In our hand bender, stock is wrapped round a fixed form by a roller that travels round it. Design that roller.

It turns on a fixed hardened pin, 7.97 mm in diameter, whose cylindrical part begins 1 mm above the tool plate. The holder's head is 13.2 mm above the plate and rounded to 12.5 mm radius about the pin's axis. Steel strip up to 19 mm high stands on the plate and has to pass the head without touching it.

The strip presses with 2750 N, spread over the roller's height. Tube presses with 2600 N, about 4 mm above the plate. Mild steel stock must not be scored, and scale gets in. The pin is greased by hand. One is needed for each of 300 machines a year.

The roller has to stand out beyond the head, or tall strip would rub on it. At 30 mm diameter it projects 2.5 mm. Its height is 12.7 mm, which leaves about 0.5 mm to float between plate and head.

The bore is 8 mm, 0.03 mm over the pin. About 11.2 mm of it bears, so the strip gives 2750/(8 x 11.2) = 31 MPa. That is moderate for a slow, greased, hard pair. Tube is harder on the bore, though it presses with less: its force acts only 3 mm above the lower end of the bearing length, so about the lowest 9 mm carries it, and the pressure peaks at the bottom at 2 x 2600/(8 x 9) = 72 MPa. At hand speed the hard pair bears that too, but only if the pin is kept greased.

I turn it from O1 tool steel, harden it, and grind the rim and bore, so that scale does not cut the face that touches the stock. The upper edge has a 1 mm round, because tall strip crosses it and a sharp corner would mark the strip. The lower edge has only a 0.3 mm chamfer, so the face begins almost at the plate, where thin rod lies. The bore is countersunk at the top to lead the pin in.

The model, in CadQuery:

```python
"""Forming roller."""

import cadquery as cq

EDGE = 0.5
PIVOT_D = 8
ROLLER_D, ROLLER_ROUND, ROLLER_CHAMFER, NOSE_H = 30, 1, 0.3, 12.7  # the roller floats between the plate and the head

roller = (
    cq.Workplane("XY")
    .circle(ROLLER_D / 2)
    .extrude(NOSE_H)
    .faces(">Z")
    .edges()
    .fillet(ROLLER_ROUND)
    .faces("<Z")
    .edges()
    .chamfer(ROLLER_CHAMFER)
    .faces(">Z")
    .workplane(origin=(0, 0, NOSE_H))
    .cskHole(PIVOT_D, PIVOT_D + 2 * EDGE, 90)
)

result = roller
```
